Design the thumb-operated latch that holds a robot tool in its changer and pulls it tight. The changer is made 1,000 times a year.

Datum: centre of the tool plate's back face; z toward the arm, -x toward the thumb (mm).

- Slot in the plate: 22 wide, z = 0 to 8.22, from the rim to x = -14.7; then 7 wide to x = -6.2. The flat boss that the plate is screwed to closes it at z = 0.
- Two springs, Ø4, at y = ±5.5 and z = 2.3, end at x = -1. They press outward with 27 N together when 20 long.
- A fixed Ø3 pin at x = -21 crosses the slot and must limit the travel.
- Ledge on the arm's side: edge at x = -25.5, z = 3, with a 45° lead-in under it that opens out to x = -27.5. Its locking face rises outward at 10°, and the slot over it reaches out to x = -31.6. A notch 14.6 wide and 8 high lets the thumb piece through a rim of 35.5 radius.
- Release within 4 of travel, counted from where it locks at mean height; lock by itself when the tool swings in.
- Heights scatter by ±0.43.
- Pull on the ledge: 130 N. Splashes and daily use.

Button, catches and guide in one piece make a shape with little flat stock in it. Investment casting in stainless 316 gives that shape without rust; top, underside and wedges are then milled.

Two catches flank the 14 mm button and reach 3.5 mm over the ledge. Their undersides slope at the ledge's 10°. The latch can move 2.5 mm further out or stay as much short, which takes up 2.5 × tan 10° = 0.44 mm, just more than the scatter. At the worst 1 mm still overlaps. A 45° ramp on top lets the ledge push the latch back. Until then the latch stands 2.5 mm further out, with the top of its ramp at x = -27.3, which the ledge's lead-in still catches.

130 N on two faces of about 3.4 × 3.5 mm is 5.5 MPa. With only 1 mm of overlap it is 19 MPa, still far below the 200 MPa or so at which cast 316 yields.

The body is 8.1 high in its 8.22 slot. A tail 9 mm long and 6.4 wide keeps it from cocking. Pockets 1 mm deep seat the springs. A slot round the pin ends the travel both ways.

The button stands 4 mm outside the rim, so it is flush when released. Locked 2.5 mm further out, it stands 6.5 mm outside and takes 6 mm to clear the ledge.

The model, in CadQuery:

```python
"""Latch. The release button and its two catches: the ledge on the arm's side pushes their ramps back as the tool swings in, and their wedges, which lock themselves,
then draw the tool onto its seat. The tail rides on the boss and keeps the latch from cocking."""

import math
import cadquery as cq

BUTTON_W = 14
BUTTON_OUT = 39.5
BUTTON_LOW = 1
BUTTON_HIGH = 7.5
BUTTON_CHAMFER = 1.3
BUTTON_EDGE = 1
LEDGE_AT = 25.5
LEDGE_T = 3
CATCH = 3.5
LATCH_W, LATCH_H, LATCH_BACK, LATCH_TRAVEL, LATCH_PLAY, LATCH_PIN, RAMP = 21.4, 8.2, 20, 4, 0.3, (-21, 3), 4.2
LATCH_TAIL = 9
LATCH_UNDER = 0.1
WEDGE, TAKE_UP = 10, 2.5
LATCH_SPRING_Y = 5.5
LATCH_SPRING_D = 4
LATCH_SEAT = 1

CATCH_TIP, CATCH_ROOT = -LEDGE_AT - CATCH, TAKE_UP + LATCH_PLAY - LEDGE_AT

stock = 0.0

slope, low, high = math.tan(math.radians(WEDGE)), LATCH_UNDER - stock, LATCH_H + stock
tip, root = (LEDGE_T - (x + LEDGE_AT) * slope for x in (CATCH_TIP, CATCH_ROOT))
wide, (pin, d) = LATCH_SPRING_D + 0.6, LATCH_PIN

button = (
    cq.Workplane("XY", origin=(-BUTTON_OUT, 0, BUTTON_LOW))
    .box(BUTTON_OUT - LATCH_BACK, BUTTON_W, BUTTON_HIGH - BUTTON_LOW, centered=(False, True, False))
    .edges("|X").chamfer(BUTTON_CHAMFER)
    .faces("<X").edges().fillet(BUTTON_EDGE)
)

catches = (
    cq.Workplane("XZ")
    .polyline([
        (-LATCH_BACK, low), (-LATCH_BACK, high), (CATCH_TIP + RAMP + stock, high), (CATCH_TIP, LATCH_H - RAMP),  # a ramp of 45 degrees
        (CATCH_TIP, tip - stock), (CATCH_ROOT, root - stock), (CATCH_ROOT, low),
    ])
    .close()
    .extrude(LATCH_W / 2, both=True)
)

tail = (
    cq.Workplane("XY", origin=(-LATCH_BACK, 0, low))
    .box(LATCH_TAIL, 2 * LATCH_SPRING_Y - wide, high - low, centered=(False, True, False))
)

seats = (
    cq.Workplane("XY", origin=(-LATCH_BACK - LATCH_SEAT / 2, 0, low))
    .pushPoints([(0, -LATCH_SPRING_Y), (0, LATCH_SPRING_Y)])
    .rect(LATCH_SEAT, wide)
    .extrude(wide - low)
)

slot_start, slot_end = pin - LATCH_TRAVEL + 0.15, pin + TAKE_UP - 0.15
slot = (
    cq.Workplane("XY", origin=((slot_start + slot_end) / 2, 0, low))
    .slot2D(slot_end - slot_start + d + 0.3, d + 0.3)
    .extrude(high - low)
)

result = button.union(catches).union(tail).cut(seats).cut(slot)
```
